- Gives a small indoor robot its grip on mats and smooth floors.
- Datum: the wheel's axis and mid-plane, mm.
- The axle runs 32 above the floor.
- Rim: a seat 48.4 across between two flanges 52 across. The flanges' inner faces are 21.6 apart at the seat and 22 at the edge; their outer faces are 25 apart.
- Screw heads stand 14.1 inboard of the mid-plane.
- Load 4.5 N; drive 2.4 N at the floor.
- Students fit it by hand, without glue.
- Two per robot, 4,000 a year.

The axle's height sets the diameter at 64 mm. I make the tyre 25 mm wide, flush with the rim's outer faces, which leaves 1.6 mm to the screw heads. Natural rubber grips smooth floors and stretches far enough to be fitted by hand.

Two beads hold it. They measure 47.2 mm across inside, so on the 48.4 mm seat they stay stretched by 2.5% and need no glue. To pass the 52 mm flange they stretch 10%, which fingers can manage. Between the flanges each bead has only a few hundredths of a millimetre to its flange, so the tyre can't wander sideways.

The load is small, so the tyre is hollow, with a tread and side walls of 2.7 mm. That takes about 18 cm³ of rubber, half of what a solid one would, and lets the tread give a little. The hollow is open toward the rim, so a core can form it and the finished tyre is stretched off that core. The tread is smooth, with its edges rounded.

The part in CadQuery (millimetres):

```python
"""Tyre."""

import cadquery as cq

WHEEL_D = 64
WHEEL_W = 25
RIM_R = 26
FLANGE_T = 1.5
SEAT_R = 24.2  # tyre seat between the flanges
TYRE_WALL, TYRE_GRIP = 2.7, 0.6  # the tyre is stretched on
BEAD_R, BEAD_Z, HOLLOW_Z = SEAT_R - TYRE_GRIP, WHEEL_W / 2 - FLANGE_T - 0.27, WHEEL_W / 2 - TYRE_WALL

edge, seat = WHEEL_W / 2, WHEEL_W / 2 - FLANGE_T
half = [(WHEEL_D / 2, edge), (RIM_R, edge), (RIM_R + 0.3, seat), (RIM_R, seat), (BEAD_R, BEAD_Z), (BEAD_R, seat - 2.5),
        (RIM_R, seat - 2.3), (RIM_R + 1, HOLLOW_Z), (WHEEL_D / 2 - TYRE_WALL, HOLLOW_Z)]  # beads and hollow
tyre = (
    cq.Workplane("XZ")
    .polyline(half + [(r, -z) for r, z in reversed(half)])
    .close()
    .revolve(360, (0, 0, 0), (0, 1, 0))
    .edges("%CIRCLE")
    .filter(lambda e: e.radius() > WHEEL_D / 2 - TYRE_WALL - 0.1)
    .fillet(1.5)
)

result = tyre
```
